- Carries a stepper motor, shaft down, on four pillars above a lead screw.
- Datum: screw axis at the pillars' top ends; x fore and aft, y across.
- Pillars: 12 mm diameter, 58 mm long, at (±18, ±40). M5 x 70 screws pass down through them into an 8 mm threaded plate beneath and mustn't come out below it.
- Motor: NEMA 23, 56.4 mm square, 0.7 kg. It has a 38.1 mm pilot 1.6 mm high and 5.1 mm holes on a 47.14 mm square through a 5 mm flange. M5 x 12 screws enter from the motor's side.
- Torque 0.6 N m.
- The motor must stand true to the screw, since a short coupling joins them.
- Annual need: one.

Alignment comes first, so the 38.2 mm pilot bore and the four M5 motor threads are milled in one set-up. That leaves 0.1 mm of play on the pilot. It doesn't centre the plate over the lead screw, though: the 5.5 mm pillar holes let it shift 0.25 mm each way on the M5 screws. So leave the pillar screws slack until the motor is on and the coupling is clamped to both shafts, turn the lead screw a few times by hand to let the plate settle, then tighten them.

The plate is 8 mm 6061-T6, 57 x 94 mm. Past the 5 mm flange, the motor screws have 7 mm of thread. The pillar screws sit outside the motor body, so a key reaches them with the motor on.

Their heads are sunk 3.5 mm. The screw then spans 4.5 mm of plate and 58 mm of pillar, leaving 7.5 mm for the 8 mm thread below. Unsunk, only 4 mm would engage. A chamfer on the bore leads the pilot in.

CAD program (CadQuery, mm):

```python
"""Lift motor plate."""

import cadquery as cq


def both(v, about=0):
    return [about - v, about + v]


def grid(xs, ys):
    return [(x, y) for x in xs for y in ys]


CLEAR = {3: 3.4, 4: 4.5, 5: 5.5, 6: 6.6, 8: 9}
CBORE = {3: 6, 4: 8, 5: 10, 6: 11, 8: 15}
EDGE = 0.3  # lead-in and edge break
MOTOR_HOLES, MOTOR_PILOT = 47.14, 38.1  # NEMA 23
PILOT_PLAY = 0.1
PLATE_R = 6
PILLARS = grid(both(18), both(40))
LIFT_PLATE, PILLAR_SINK = (57, 94, 8), 3.5

length, width, thick = LIFT_PLATE
plate = (
    cq.Workplane("XY")
    .box(length, width, thick, centered=(True, True, False))
    .edges("|Z")
    .fillet(PLATE_R)
    .faces(">Z")
    .workplane(origin=(0, 0, 0))
    .hole(MOTOR_PILOT + PILOT_PLAY)  # NEMA 23 face
    .faces(">Z")
    .edges(cq.selectors.RadiusNthSelector(-1))
    .chamfer(EDGE)
    .faces(">Z")
    .workplane(origin=(0, 0, 0))
    .pushPoints(PILLARS)
    .cboreHole(CLEAR[5], CBORE[5], PILLAR_SINK)
    .faces(">Z")
    .workplane(origin=(0, 0, 0))
    .pushPoints(grid(both(MOTOR_HOLES / 2), both(MOTOR_HOLES / 2)))
    .hole(5)
)

result = plate
```
